A robot's shoulder has a slipping clutch: a gear squeezed between two friction discs. This part is the outer clamping plate, and also shows and ends the arm's travel. Datum: shaft axis, at the friction disc's face; z away from the gear.

- Friction disc: 50 outside, 15.4 inside, pressed with 1150 N.
- Shaft: 15 mm with two flats 11.8 apart, which end at z = 5.5. This part turns with it.
- A 20 mm spacer sleeve bears on its outer side.
- Two inductive switches at radius 40, range 1.5 mm, can be screwed up to it.
- Two rubber stops, 14 mm across, at radius 40 and ±64 degrees from mid-travel, spanning z = 0 to 10. The arm swings 90 degrees between them.
- Screw heads lie beyond z = 7 from radius 21 outward.
- The clutch slips at 11 N m, both ways. 40 a year.

Clamping, sensing and stopping all turn with the shaft, so one flat plate does the three. It is laser-cut from C45, and magnetic, as the switches like it.

The disc matches the friction lining at 50 mm. A lug 12 wide runs out to radius 45, past the switches and stops at 40. The width follows from the travel: with 14 mm rubbers at ±64 degrees, a 12 mm lug touches at ±45.

Driven into a stop, the clutch's 11 N m becomes 291 N, as the rubber meets the lug's flank 37.8 mm out. At the disc's edge that bends the lug with 3.7 N m, 31 MPa in a 12 × 5 section. The bore has two flats 12 apart. Half of the clutch's torque enters by this plate's own face; the other half, 5.5 N m from the inner plate, comes through the shaft and presses the flats' ends with about 77 MPa, which mild steel would bear too. But the clutch doesn't limit a push by hand on an arm that already lies on its stop: all of that crosses the flats. Their ends yield at about 24 N m in C45 (340 MPa) and 17 N m in mild steel (235 MPa), which decides for C45. Beyond that they dent, and the arm gains play.

At 5 mm thick it stays on the shaft's flats and 2 mm short of the screw heads. Tumbling takes off burrs that would score the lining.

CAD program (build123d, mm):

```python
"""Lug plate."""

import functools
from build123d import *

B6002 = (15, 32, 9, 20.4)
SHAFT_FLAT = 5.9
CLUTCH_D = 50
CLUTCH_T = 3
LUG_T = 5
LUG_W = 12
LUG_R = 45
SUB, CUT = Mode.SUBTRACT, Mode.INTERSECT
SHAFT_R = B6002[0] / 2


def clutch_plate(lug):
    with BuildSketch() as drive:
        Circle(SHAFT_R + 0.1)
        Rectangle(2 * (SHAFT_FLAT + 0.1), 20, mode=CUT)
    with BuildPart() as p:
        with BuildSketch():
            Circle(CLUTCH_D / 2)
            if lug:
                with Locations((LUG_R / 2, 0)):
                    RectangleRounded(LUG_R, LUG_W, 2)
            add(drive.sketch, mode=SUB)
        extrude(amount=LUG_T if lug else CLUTCH_T)
    return p.part


@functools.cache
def make_lug_plate():
    return clutch_plate(True)


result = make_lug_plate()
```
